The drive lamp and the drive camera on a robot's turret each stand on a post. We need the piece between them: two per robot, 200 a year.

The lamp or camera weighs 110 g and has an M6 stud, 10 mm long, under a flat foot. The post has a 10 mm bore, 13 mm deep, and an M4 set screw that enters from the side 6 mm below the mouth.

The operator turns the lamp by hand to aim it, then tightens the set screw. It must still turn and pull out after years of this, in rain and with the robot shaking on stairs.

A set screw raises a burr where it bites, and a burr on a plain pin would jam it in the bore. So I turn a waist: 9 mm in diameter and 5 mm long, between two 9.9 mm lands. The screw meets the middle of the waist, and the burr has 0.45 mm to stand in before it reaches the lands' diameter. The lower land also keeps the pin from shaking out if the screw loosens a little.

The length is 12 mm, 1 mm less than the bore is deep, so the lamp's foot rests on the post and not on the bottom of the hole. An M6 thread runs right through and takes the whole stud. The lamp turns about this same thread, and nothing in the pin's shape stops a knock or the shaking from unscrewing it while the set screw holds the pin. So I have the stud fitted with medium-strength threadlocker, of a grade that cures on stainless steel, and tightened up to the foot with the pin held in a collet. From then on the pin turns with the lamp when the operator aims it. Any threadlocker on the outside is wiped off, and the rest cures before the pin goes into the post, or it would glue the pin into the bore.

Round the thread the waist leaves only 1.5 mm of wall. I choose 303 stainless, which carries that, resists rain and turns easily from bar.

CAD program (CadQuery, mm):

```python
"""Lamp spigot."""

import cadquery as cq

LEAD_IN = 0.5
LAMP_SPIGOT = (10, 12)

d, length = LAMP_SPIGOT

part = (
    cq.Workplane("XY")
    .circle((d - 0.1) / 2)
    .extrude(length)
    .faces("<Z or >Z")
    .edges()
    .chamfer(LEAD_IN)
)

waist = (
    cq.Workplane("XY", origin=(0, 0, 3.5))
    .circle(d)
    .circle((d - 1) / 2)
    .extrude(length - 2 * 3.5)
)
part = part.cut(waist)

part = part.faces(">Z").workplane(origin=(0, 0, length)).hole(6)  # M6; the stud is fitted with threadlocker, cured before the pin enters the post

result = part
```
